Spare oil in a prosthetic knee's damper is stored under a sprung piston in a 14 mm bore. Something must close the top of that bore and hold the spring. All depths are from the block's top face.

- Thread in the aluminium block: M16 x 1, to 11 mm deep.
- Spring: 13 mm outside, 10.6 inside. Its upper end must bear 9 mm deep. It presses with about 20 N at rest and 50 N at full travel.
- Piston: its top face rests 50 mm deep and must be stopped at 27.
- The space above the piston holds air and must breathe.
- When the knee is fully bent, a fitting swings over the block: nothing may stand higher than 4 mm below the top face.
- It is opened only for overhaul. 200 a year.

Two depths set the shape: the spring bears at 9 mm and the piston must stop at 27. So an 18 mm stem runs down inside the spring from a short threaded head. It is 8 mm across, which leaves 1.3 mm all round to the coils, and its flat end meets the piston.

The head is M16 x 1 and only 4 mm long, so its top lies 5 mm below the block's face, clear of the swinging fitting. No shoulder stops it in the thread: it is screwed in to that depth by gauge, and thread locker keeps it there. With 50 N from the spring, the thread is hardly loaded, and 6061 aluminium is enough; it also grows with the block as the oil warms.

A key has to reach a sunken plug, so the head has a 5 mm hexagon socket instead of an outside hexagon. A 3 mm hole runs on from the socket through the stem and lets the air breathe. Everything lies on one axis: it is turned, threaded, drilled and broached.

CAD program (build123d, mm):

```python
"""Accumulator plug, drawn upward from the head's underside, which lies 9 mm below the block's top face.

STORE_PLUG_Z and STORE_Z are heights in the block, whose top face is at 130.
"""

import math
from typing import NamedTuple
from build123d import *

POINT = 0.6  # height of a 118 degree drill point over its radius


def sin(angle):
    return math.sin(math.radians(angle))


def cos(angle):
    return math.cos(math.radians(angle))


def tan(angle):
    return math.tan(math.radians(angle))


class Bore(NamedTuple):
    """A hole: drilled to core_d and core_depth, then tapped or reamed to d and depth; mouth is its 90 degree chamfer."""

    kind: str
    at: tuple
    along: tuple
    d: float
    depth: float
    core_d: float
    core_depth: float
    mouth: float = 0
    pitch: float = 0
    flat: bool = False


def drilled(at, along, d, depth, mouth=0, flat=False):
    return Bore("drill", at, along, d, depth, d, depth, mouth, 0, flat)


TAIL_FROM = 16
POCKET_FROM = 14.5
POCKET_W = 6.5
JAW_SPRING_FROM = POCKET_FROM - math.sqrt((POCKET_W / 2) ** 2 - 1.5**2)
BLOCK_W = 37
BLOCK_BACK = 32
CYLINDER_FLOOR = 24
PISTON_Z = 103
STORE_PISTON_L = 8
STORE_THREAD = 16
STORE_PLUG_L = 4
STORE_PLUG_Z = 121
STORE_Z, STORE_TRAVEL = 72, 23  # the rod takes 14 of the travel; the rest, both ways, is for oil from -10 to 85 C
CHECK_D = 5
CHECK_PLUG = (6, 6.5)
CHECK_BALL = 4
CHECK_SEAT_D = 3
CHECK_DEPTH = 13
CHECK_BALL_X = BLOCK_W / 2 - CHECK_DEPTH - (CHECK_D - CHECK_SEAT_D) / 2 * POINT + math.sqrt(CHECK_BALL**2 - CHECK_SEAT_D**2) / 2
RELIEF_BALL = 3
RELIEF_DEPTH = 17.5
GRUB_L = 4
RELIEF_BALL_Y = BLOCK_BACK - RELIEF_DEPTH - 4.2 / 2 * POINT + RELIEF_BALL / 2 * math.hypot(1, POINT)
CHECK_SPRING_X = CHECK_BALL_X + math.sqrt((CHECK_BALL / 2) ** 2 - 1.6**2)
RELIEF_SPRING_Y = RELIEF_BALL_Y + math.sqrt((RELIEF_BALL / 2) ** 2 - 1.25**2)
COILS = {
    "Jaw spring": (0.3, 3, 6, 8.5, TAIL_FROM - JAW_SPRING_FROM),
    "Extension spring": (1.6, 20, 12, 95, PISTON_Z - CYLINDER_FLOOR),
    "Accumulator spring": (1.2, 13, 9.5, 56, STORE_PLUG_Z - STORE_Z - STORE_PISTON_L),
    "Check spring": (0.3, 3.8, 6, 6.5, BLOCK_W / 2 - CHECK_PLUG[1] - CHECK_SPRING_X),
    "Relief spring": (0.7, 3.9, 8, 15.6, BLOCK_BACK - GRUB_L - RELIEF_SPRING_Y),
}


def outline(points, plane=Plane.XY):
    """A flat face through corners (u, v), or (u, v, radius) where a corner is rounded."""
    corners, ends = [Vector(*p[:2]) for p in points], []
    for k, p in enumerate(points):
        here, before, after = corners[k], corners[k - 1], corners[(k + 1) % len(points)]
        if len(p) < 3:
            ends.append((here, None, here))
            continue
        a, b = (before - here).normalized(), (after - here).normalized()
        half = a.get_angle(b) / 2
        ends.append((here + a * p[2] / tan(half), here + (a + b).normalized() * p[2] * (1 / sin(half) - 1), here + b * p[2] / tan(half)))
    edges = []
    for (start, middle, end), following in zip(ends, ends[1:] + ends[:1]):
        if middle is not None:
            edges.append(Edge.make_three_point_arc(start, middle, end))
        if (following[0] - end).length > 1e-5:
            edges.append(Edge.make_line(end, following[0]))
    face = Face(Wire(edges))
    return plane * (face if face.normal_at().Z > 0 else -face)


def half_section(points):
    """The half section (radius, height) of a turned piece."""
    return outline(points, Plane.XZ)


def facing(at, way, across=None):
    return Location(Plane(at, x_dir=across, z_dir=way))


def hole_shape(bore):
    """What the tools of one hole take away."""
    r, core = bore.d / 2, bore.core_d / 2
    points = [(0, -1), (max(r, bore.mouth / 2), -1)]
    if bore.mouth:
        points += [(bore.mouth / 2, 0), (r, bore.mouth / 2 - r)]
    if not bore.depth:
        points += [(0, bore.mouth / 2 - r)]
    else:
        points += [(r, bore.depth)] + ([(core, bore.depth), (core, bore.core_depth)] if core < r else [])
        points += [(0, bore.core_depth + (0 if bore.flat else core * POINT))]
    return facing(bore.at, bore.along) * Solid.revolve(half_section(points), 360, Axis.Z)


def drill(bores):
    for bore in bores:
        add(hole_shape(bore), mode=Mode.SUBTRACT)


def hexagon(across, height):
    return outline([(across / 2 / cos(30) * cos(a), across / 2 / cos(30) * sin(a)) for a in range(0, 360, 60)], Plane.XY.offset(height))


def key_socket(across, top, depth, way=-1):
    """A broached hexagon with its drilled pilot, sunk from the height top."""
    drill([drilled((0, 0, top), (0, 0, way), round(across + 0.1, 1), depth + 0.8)])
    extrude(hexagon(across, top), depth * way, mode=Mode.SUBTRACT)


r, stem = STORE_THREAD / 2, STORE_TRAVEL - COILS["Accumulator spring"][4]
with BuildPart() as plug:
    revolve(half_section([(1.5, stem), (3.5, stem), (4, stem + 0.5), (4, 0), (r - 0.7, 0), (r, 0.7), (r, STORE_PLUG_L - 0.7), (r - 0.7, STORE_PLUG_L), (1.5, STORE_PLUG_L)]), Axis.Z)
    key_socket(5, STORE_PLUG_L, 4)

result = plug.part
```
